Inside a powered prosthetic ankle, a belt pulley drives this shaft and a chain leaves it. Positions run from the outer wall's inner face.
- Bearings: 6900 (10 mm bore) from −6 to 0, floating, pushed inward by a wave washer; 688 (8 mm bore) from 48 to 53, fixed.
- Pulley: 10 mm bore, 11 mm wide, from 10.9 to 21.9, key 3 × 3 × 8 mm. It goes on from the 688's end.
- Chain: 6.35 mm pitch, heavy series, plates 5.9 mm high, middle plane at 4.9. It drives a 37-tooth wheel at about 4.1:1.
- A ring magnet of 14 mm bore surrounds the shaft from 42 to 47, turning separately.
- Torque up to 7.6 N·m, reversing, up to 690 rpm.
- Ten a year.

37 over 4.1 gives 9 teeth, on a pitch radius of 9.3 mm. A separate pinion, bored 10 mm and keyed, would keep little more than 1 mm between keyway and teeth, so I cut it in one piece with the shaft. The teeth call for hardened steel: 42CrMo4, turned, toothed and key-seated on the mill, hardened, then ground at the journals and the pulley's seat. Each end has a centre hole, 3 mm wide and 2.6 mm deep. With one at the 688's end only, the two journals couldn't be ground true to each other; between two centres they can.

Before losses the chain pulls 7.6/0.0093 = 0.82 kN. It runs close to the 6900, so the bending from it stays near 50 MPa. Beside the teeth the shaft is relieved to 10.5 mm for 2.5 mm each way, so the high plates can sink in.

Inward of that relief the diameters only fall: an 11.5 mm shoulder stops the pulley, its seat is 9.97 mm for bonding, then come 9.5 mm and the 8 mm journal. The pulley slides on over the last two. The 9.5 mm length clears the magnet by 2.2 mm all round, and its end shoulders against the 688, which takes the washer's push.

The model, in FreeCAD:

```python
"""Ankle first shaft, along Z, which points inward. The outer wall's inner face, the brief's zero, is z = -28."""

import math
import FreeCAD as App
import Part
from FreeCAD import Vector


def polar(r, angle, about):
    return (about[0] + r * math.cos(math.radians(angle)), about[1] + r * math.sin(math.radians(angle)))


def pitch_radius(pitch, teeth):
    return pitch / 2 / math.sin(math.pi / teeth)


class Stage:
    """A belt or chain stage, at x along its shafts."""

    def __init__(self, pitch, small, x):
        self.pitch, self.small, self.x = pitch, small, x
        self.width = BELT_WIDTH[pitch] + 1 if pitch in BELT_WIDTH else TOOTH_WIDTH[pitch]
        self.span = (round(x - self.width / 2, 2), round(x + self.width / 2, 2))


CHAIN_25, BELT_3 = 25.4 / 4, 3
CHAINS = {CHAIN_25: (3.3, 5.9, 1, 2.5)}  # heavy series 25H: bush, plate height, plate thickness, room beside a tooth
TOOTH_WIDTH = {CHAIN_25: 2.8}
BUSH_PLAY = 0.06
BELT_WIDTH = {BELT_3: 10}
PULLEY_BORE = 10
SMALL_BEARING = (8, 10.6, 16, 5)  # 688: bore, inner ring, outside, width
ANKLE_MIDDLE = Stage(CHAIN_25, 9, -23.1)
ANKLE_BELT = Stage(BELT_3, 12, -11.6)
FIRST_BODY_D = 11.5
KEY_SIZE = 3
KEY_LENGTH = 8
KEY_SEAT = 1.8
LEAD_IN = 0.4
CENTRE_HOLE = 2.6
BOND_PLAY = 0.03
JOURNAL_FIT = 0.01
SMALL_JOURNAL_FIT = 0.006
ROOM_X = 20
SHAFT_BEARING = (10, 13.8, 22, 6)
ANKLE_ROOMS = {1: ROOM_X, -1: -28}


def turned(profile):
    """Revolves a half section (r, z) about Z."""
    points = [Vector(r, 0, z) for r, z in profile]
    face = Part.Face(Part.makePolygon(points + points[:1]))
    return face.revolve(Vector(0, 0, 0), Vector(0, 0, 1), 360)


def steps(start, *lengths, lead=LEAD_IN):
    """The outside of a shaft, (r, z), from (diameter, to) steps, with a lead-in at both ends."""
    side = [p for (d, to), since in zip(lengths, [start] + [z for _, z in lengths]) for p in ((d / 2, since), (d / 2, to))]
    (r0, z0), (r1, z1) = side[0], side[-1]
    return [(r0 - lead, z0), (r0, z0 + lead), *side[1:-1], (r1, z1 - lead), (r1 - lead, z1)]


def solid_of(side):
    return [(0, side[0][1]), *side, (0, side[-1][1])]


def tip_diameter(pitch, teeth):
    return round(pitch / math.tan(math.pi / teeth) + 0.6 * pitch, 1)


def tooth_form(pitch, teeth):
    """After ISO 606: the radius of the seat, half the angle that it spans, the radius of the convex flank, and the angle that this runs through."""
    bush = CHAINS[pitch][0]
    flank = 0.12 * bush * (teeth + 2)
    return bush / 2 + BUSH_PLAY, 65 - 45 / teeth, flank, math.degrees(0.5 * pitch / flank)


def tooth_gaps(pitch, teeth, z0, z1):
    """The gaps of a chain wheel, from z0 to z1; the first lies on +X."""
    (seat, half, flank, sweep), R = tooth_form(pitch, teeth), pitch_radius(pitch, teeth)
    right, left = ([Vector(*polar(flank, s * (t * sweep - half), polar(seat + flank, s * (180 - half), (R, 0))), z0)
                    for t in (0, 0.5, 1)] for s in (-1, 1))
    mouth = Vector(R + pitch / 2, 0, z0)
    outline = Part.Wire([
        Part.Arc(left[0], Vector(R - seat, 0, z0), right[0]).toShape(),
        Part.Arc(*right).toShape(),
        Part.LineSegment(right[-1], mouth).toShape(),
        Part.LineSegment(mouth, left[-1]).toShape(),
        Part.Arc(*left[::-1]).toShape(),
    ])
    gap = Part.Face(outline).extrude(Vector(0, 0, z1 - z0))
    return [gap.rotated(Vector(0, 0, 0), Vector(0, 0, 1), 360 * k / teeth) for k in range(teeth)]


def ankle_first_shaft_side():
    wall, pinion, pulley = ANKLE_ROOMS[-1], ANKLE_MIDDLE.span, ANKLE_BELT.span
    return steps(
        wall - SHAFT_BEARING[3],
        (SHAFT_BEARING[0] + JOURNAL_FIT, wall),
        (FIRST_BODY_D, pinion[0]),
        (tip_diameter(ANKLE_MIDDLE.pitch, ANKLE_MIDDLE.small), pinion[1]),
        (FIRST_BODY_D, pulley[0]),
        (PULLEY_BORE - BOND_PLAY, pulley[1]),
        (9.5, ROOM_X),
        (SMALL_BEARING[0] + SMALL_JOURNAL_FIT, ROOM_X + SMALL_BEARING[3]),
    )


def reliefs(stage):
    """The grooves that let the chain's plates down beside a pinion: the largest hub of ISO 606, and their spans."""
    _, height, _, room = CHAINS[stage.pitch]
    hub = stage.pitch / math.tan(math.pi / stage.small) - 1.04 * height - 0.76
    return round(hub - 0.1, 1), [(stage.span[0] - room, stage.span[0]), (stage.span[1], stage.span[1] + room)]


def key_outline(x, middle):
    half, r = (KEY_LENGTH - KEY_SIZE) / 2, KEY_SIZE / 2
    low, high = middle - half, middle + half
    return Part.Face(Part.Wire([
        Part.LineSegment(Vector(x, r, low), Vector(x, r, high)).toShape(),
        Part.Arc(Vector(x, r, high), Vector(x, 0, high + r), Vector(x, -r, high)).toShape(),
        Part.LineSegment(Vector(x, -r, high), Vector(x, -r, low)).toShape(),
        Part.Arc(Vector(x, -r, low), Vector(x, 0, low - r), Vector(x, r, low)).toShape(),
    ]))


side = ankle_first_shaft_side()
stage = ANKLE_MIDDLE
belt_stage = ANKLE_BELT

hub, grooves = reliefs(stage)
shaft = turned(solid_of(side))
for end, inward in ((side[0][1], 1), (side[-1][1], -1)):  # the journals are ground between these centres
    shaft = shaft.cut(Part.makeCone(CENTRE_HOLE * math.tan(math.pi / 6), 0, CENTRE_HOLE, Vector(0, 0, end), Vector(0, 0, inward)))
for z0, z1 in grooves:
    ring = Part.makeCylinder(15, z1 - z0, Vector(0, 0, z0)).cut(Part.makeCylinder(hub / 2, z1 - z0, Vector(0, 0, z0)))
    shaft = shaft.cut(ring)
for gap in tooth_gaps(stage.pitch, stage.small, *stage.span):
    shaft = shaft.cut(gap)
key_floor = PULLEY_BORE / 2 - KEY_SEAT
shaft = shaft.cut(key_outline(key_floor, belt_stage.x).extrude(Vector(PULLEY_BORE - key_floor, 0, 0)))

result = shaft.removeSplitter()
Part.show(result)
```
